The condenser of a chiller is a block of thin fins on 30 copper tubes. A plate at each end carries it; both plates are this part. Measure from the block's centre, 152 mm above the base: x along the tubes, y rearward, z up.

- The plates' inner faces are at x ±150 mm. The fins are 300 mm high.
- Tubes run in rows at y -26, 0 and 26 mm, ten to a row at 30 mm pitch. They start at z -142.5 mm in the outer rows and -127.5 mm in the middle one. They enter at 9.52 mm diameter and are expanded to 9.72 mm.
- A front wall at y -39.8 mm and a fan shroud at y 39.8 mm have 4.8 mm screw holes at x ±162, z -97.5 and 82.5 mm.
- The shroud carries a 3.1 kg fan unit, whose weight acts about 90 mm behind it.
- The deck above is at z 173 mm.
- Humid room air.
- 3,000 a year.

The plate has to be tube sheet, leg and mounting frame at once. A channel does all three: 1.5 mm galvanised steel, laser cut and bent along both long edges. The zinc suits humid air.

The flanges are 20 mm wide and fold outward, away from the fins. They meet the front wall and the shroud, and have 3.3 mm pilots for tapping screws, so no nuts are needed among the tube ends. The fan's moment is 3.1 × 9.8 N × 0.09 m = 2.7 N·m. Over 180 mm between screws and two plates, that is about 8 N a screw.

The plate is 304 mm high and stands on the base, which holds the soft fins 2 mm clear of it.

The 30 holes are 9.72 mm. Tubes slide in with 0.2 mm of play and lock when expanded. The outermost holes end 6 mm before the bends begin, so bending does not distort them. As both outer rows have the same heights, one plate turned round fits either end.

The part in build123d (millimetres):

```python
"""End plate, as it stands at the right end: x = 0 is its inner face, 150 mm from the block's centre; y and z are the brief's. The left one is turned half round about z."""

import math
from build123d import *

X = Vector(1, 0, 0)
Y = Vector(0, 1, 0)
SIDES = (-1, 1)
CUT = Mode.SUBTRACT
TAPPING_PILOT = 3.3
SKIN = 1.2
FRAME = 1.5
PAN = 2
FRONT_Y = SKIN
CASTOR_H = 100
BASE_Z = CASTOR_H + PAN
COIL = Vector(0, 42.5, 254)
COIL_HALF = 150
COIL_ROWS = 3
COIL_TUBES = 10
TUBE_PITCH = 30
ROW_PITCH = 25.98
COIL_FLANGE, COIL_SCREW_X, COIL_SCREW_ZS = 20, 162, (-3.25 * TUBE_PITCH, 2.75 * TUBE_PITCH)  # each screw points between two tubes
COIL_REAR = 2 * COIL.Y - FRONT_Y - FRAME
TUBE_HOLE = 9.72
TUBES = [[((row - 1) * ROW_PITCH, (k - (COIL_TUBES - 1) / 2 + (0.25 if row == 1 else -0.25)) * TUBE_PITCH) for k in range(COIL_TUBES)] for row in range(COIL_ROWS)]


def block(xs, ys, zs, mode=Mode.ADD):
    """A box between two values of each coordinate."""
    with Locations((min(xs), min(ys), min(zs))):
        Box(*(abs(b - a) for a, b in (xs, ys, zs)), align=Align.MIN, mode=mode)


def rod(start, way, d, length, mode=Mode.ADD):
    """A cylinder from a point, or from each of a list of points."""
    with Locations(*[Plane(Vector(p), z_dir=way).location for p in (start if isinstance(start, list) else [start])]):
        Cylinder(d / 2, length, align=(Align.CENTER, Align.CENTER, Align.MIN), mode=mode)


def drill(start, way, d, depth):
    rod(start, way, d, depth, CUT)


def setback(t, angle=90, radius=None):
    """From a bend's outside corner to where the flat begins."""
    return ((radius or t) + t) * math.tan(math.radians(angle / 2))


def flange(a, b, out, up, t, high, angle=90, radius=None):
    """A bend and its leg. a to b is the outside corner; the sheet arrives along out and folds toward up; high counts from the corner."""
    a, b, outer = Vector(a), Vector(b), (radius or t) + t
    back = setback(t, angle, radius)
    centre = Vector(-back, outer)
    ray = [Vector(math.sin(math.radians(angle * k / 2)), -math.cos(math.radians(angle * k / 2))) for k in range(3)]
    leg = Vector(-ray[2].Y, ray[2].X) * (high - back)
    outside, inside = ([centre + r * size for r in ray] for size in (outer, outer - t))
    with BuildSketch(Plane(a, out, out.cross(up))) as section:
        with BuildLine():
            ThreePointArc(*outside)
            Polyline(outside[2], outside[2] + leg, inside[2] + leg, inside[2])
            ThreePointArc(*inside)
            Line(inside[0], outside[0])
        make_face()
    extrude(section.sketch, (b - a).length, dir=(b - a).normalized())


deep, high = COIL_REAR - COIL.Y, COIL.Z - BASE_Z
with BuildPart() as plate:
    block((0, FRAME), (setback(FRAME) - deep, deep - setback(FRAME)), (-high, high))
    for s in SIDES:
        flange((0, s * deep, -high), (0, s * deep, high), Y * s, X, FRAME, COIL_FLANGE)
        drill([(COIL_SCREW_X - COIL_HALF, s * deep, z) for z in COIL_SCREW_ZS], Y * -s, TAPPING_PILOT, FRAME)
    drill([(0, u, v) for row in TUBES for u, v in row], X, TUBE_HOLE, FRAME)

result = plate.part
```
